Beside an inspection robot, a post carries a level rail, and the rail carries a small lamp holder. This part is the rail. The units are hired out, so people lean on it and hit it in transport.

Measured along the rail from the robot's axis:
- The post's clamp grips it from 111 to 199 mm.
- The lamp holder's clamp grips it from 322 to 362 mm.
- Both clamps are slit sleeves for a round 26.9 mm tube, open at both ends and closed by M8 pinch bolts.
- The lamp holder must be able to move 20 mm further out, fully gripped.
- The rail must be able to slide 40 mm outward through the post's clamp and still fill it.
- A 200 N shove at the outer end, in any direction, must leave no bend.
- Dust and splashes. 1,000 a year.

The clamps fix the outside diameter, which leaves length, wall and material.

The rail runs from 65 to 386 mm, so it is 321 mm long. That leaves 46 mm behind the post's clamp and 24 mm beyond the lamp holder's, enough for both adjustments.

Slid fully out, the end stands 227 mm from the post's clamp. There 200 N makes 45 Nm. A 2.3 mm wall has a section modulus of about 1,010 mm³, so the stress is 45 MPa, far below the 235 MPa at which S235 yields. Aluminium would carry this too, but it dents more easily under pinch bolts and knocks, and nothing here asks for low weight.

This is ordinary 3/4 inch pipe, so the only shaping is two saw cuts, deburred inside and out. It has no holes: the clamps can grip anywhere along it. Powder coating keeps rust off the outside, but hardly reaches into the bore. With open ends, splashes would rust the tube from within, and the thin rims could cut a hand. So each end gets a ribbed plastic plug for a 22.3 mm bore, tapped in after coating, since the oven would melt it. Its flat head covers the rim but is no wider than 26.9 mm, so that the clamps still slide on.

The model, in build123d:

```python
"""Stand rail, drawn upright: z = 0 is its end 65 mm from the robot's axis, and +Z runs outward."""

from build123d import *

RAIL_R = 13.45
RAIL_WALL = 2.3  # leaves a 22.3 mm bore, closed at each end by a plastic plug after coating
RAIL_FROM = 65
RAIL_TO = 386


def ring_face(inner, outer):
    with BuildSketch() as face:
        Circle(outer)
        Circle(inner, mode=Mode.SUBTRACT)
    return face.sketch


length = RAIL_TO - RAIL_FROM

with BuildPart() as piece:
    extrude(ring_face(RAIL_R - RAIL_WALL, RAIL_R), length)

result = piece.part
```
